The stator core of a 750 W servo motor is a stack 42 mm long. Design its sheet.

- Outside: shrunk into a 75 mm aluminium bore that reaches 105 °C; the core must hold 7.1 N m, with retaining compound as a help.
- Inside: a ten-pole magnet rotor, 41.4 mm across, with at least 0.3 mm of running gap.
- Winding: twelve coils, one on each tooth, 44 turns of wire 0.8 mm over its enamel. A 1.5 mm needle lays them from the bore, over 0.25 mm film on the slot walls.
- End insulators: four pegs, 1.7 mm thick at the root, at radius 34.7 mm and 45°, 135°, 225° and 315°, each on a tooth's centreline.
- The field alternates at up to 500 Hz.
- 50,000 cores a year.

At 500 Hz, eddy currents call for thin sheet: M270-35A, 0.35 mm thick, 120 to a core. Six million sheets a year pay for a progressive die.

The outside is 75.09 mm. Aluminium outgrows steel by about 0.07 mm at 105 °C, so a little of the shrink remains. The bore is 42.2 mm, which leaves a 0.4 mm gap.

Each tooth is 6.4 mm wide. Its flux divides behind the slots, so the ring there needs half that width; it has 3.25 mm at the slots' corners. The slot widens outwards between parallel-sided teeth and still leaves the needle a 1.9 mm lane between finished coils. Its mouth is 2.8 mm, 0.65 mm clear of the needle on each side, and tooth tips 1 mm thick hold the wedge.

The 2 mm peg holes lie on the tooth centrelines, where the flux parts to either side.

The model, in build123d:

```python
"""Stator lamination."""

import math
from build123d import *

STATOR_BORE = 75
LAMINATION_T = 0.35
SLOTS = 12
SLOT_PITCH = 360 / SLOTS
SHRINK_FIT, STATOR_ID = 0.09, 42.2
TOOTH_W, SLOT_TOP, SLOT_FLOOR, SLOT_MOUTH, SLOT_R = 6.4, 22.1, 33.9, 2.8, 0.5
PEG_D = 2
PEG_R = 34.7
PEGS = 4


def polar(radius, angle):
    return radius * math.cos(math.radians(angle)), radius * math.sin(math.radians(angle))


def lean(height, angle):
    return height * math.tan(math.radians(angle))


def outline(corners, plane=Plane.XY):
    """A closed outline through corners (x, y) or (x, y, radius)."""
    with BuildSketch() as shape:
        with BuildLine():
            Polyline(*[corner[:2] for corner in corners], close=True)
        make_face()
        for x, y, radius in (corner for corner in corners if len(corner) > 2 and corner[2]):
            fillet(shape.vertices().sort_by_distance((x, y, 0))[0], radius)
    face = shape.sketch.face()
    return plane * (face if face.normal_at().Z > 0 else -face)


def flank(u, inset=0):
    """Half the slot's width, u from the axis."""
    return lean(u, SLOT_PITCH / 2) - (TOOTH_W / 2 + inset) / math.cos(math.radians(SLOT_PITCH / 2))


def both_sides(half):
    return [(u, -v, radius) for u, v, radius in half] + half[::-1]


SLOT_CORNERS = both_sides([
    (STATOR_ID / 2 - 1.5, SLOT_MOUTH / 2, 0), (SLOT_TOP, SLOT_MOUTH / 2, 0), (SLOT_TOP, flank(SLOT_TOP), SLOT_R), (SLOT_FLOOR, flank(SLOT_FLOOR), SLOT_R),
])
PEG_PLACES = [polar(PEG_R, 45 + 360 / PEGS * k) for k in range(PEGS)]

with BuildPart() as lamination:
    with BuildSketch():
        Circle((STATOR_BORE + SHRINK_FIT) / 2)
        Circle(STATOR_ID / 2, mode=Mode.SUBTRACT)
        with PolarLocations(0, SLOTS):
            add(outline(SLOT_CORNERS), mode=Mode.SUBTRACT)
        with Locations(*PEG_PLACES):
            Circle(PEG_D / 2, mode=Mode.SUBTRACT)
    extrude(amount=LAMINATION_T)

result = lamination.part
```
